- Presses vegetables down a round hopper onto a turning knife disc.
- Datum: disc axis, at the plate's lowest underside, 2 mm above the knives; rearward and up positive, mm.
- Hopper bore: 185.
- The plate swings up about a pivot 227 behind and 68 above the datum.
- Feed tube: 65 × 2.5, axis 48 behind, standing on the plate. Carrots pass through its full 60 bore.
- The disc's turning cone: 38 across at −2, narrowing to a point at 17.
- Fixed vane on the hopper's near side, square to the swing's plane: 5 thick, from radius 45 to the wall, 6 high inside and 32 at the wall.
- Load: 275 N in the middle, or 200 N all on the front edge.
- Food contact, acid juice, washed daily. 1,500 per year.

The plate is flat, welded to a stainless tube and touches food, so it is laser-cut 304, tumbled and polished after welding.

Because the pivot lies higher than the plate, the plate moves forward as it rises; its front edge gains about 7 mm. So it is 172 mm across and set 4 mm to the rear. That leaves 10.5 mm in front and 2.5 mm behind when it is down.

A 46 mm hole clears the cone by 4 mm. It runs into the 60 mm opening under the tube. The slot for the vane is 19 mm wide: 3 mm clear in front and 11 mm behind, since the plate moves some 7 mm forward before it leaves the vane.

These cuts leave 82 mm of width across the disc's axis. With 200 N on the front edge, 82 mm away, 5 mm plate sees about 50 MPa. At 3 mm it would bend more than four times as far.

The part in CadQuery (millimetres):

```python
"""Pusher plate. The origin is the middle of its underside, 4 mm behind the disc's axis; x runs rearward."""

import cadquery as cq

CONE_D = 38
VANE_T = 5
VANE_IN = 45
VANE_PLAY = 3
VANE_SLOT = 19
TUBE_X = 48
TUBE_D = 65
TUBE_T = 2.5
PUSHER_X = 4
PUSHER_D = 172
PUSHER_T = 5
CONE_PLAY = 4

plate = (
    cq.Workplane("XY")
    .circle(PUSHER_D / 2)
    .extrude(PUSHER_T)
    .moveTo(TUBE_X - PUSHER_X, 0)
    .circle(TUBE_D / 2 - TUBE_T)
    .cutBlind(PUSHER_T)
    # room for the cone and the vane
    .moveTo(-PUSHER_X, 0)
    .circle(CONE_D / 2 + CONE_PLAY)
    .cutBlind(PUSHER_T)
    .moveTo(-PUSHER_X - VANE_T / 2 - VANE_PLAY, VANE_PLAY - VANE_IN - PUSHER_D)
    .rect(VANE_SLOT, PUSHER_D, centered=False)
    .cutBlind(PUSHER_T)
)

result = plate.edges("|Z").filter(lambda e: abs(e.Center().y) > 1).fillet(2)
```
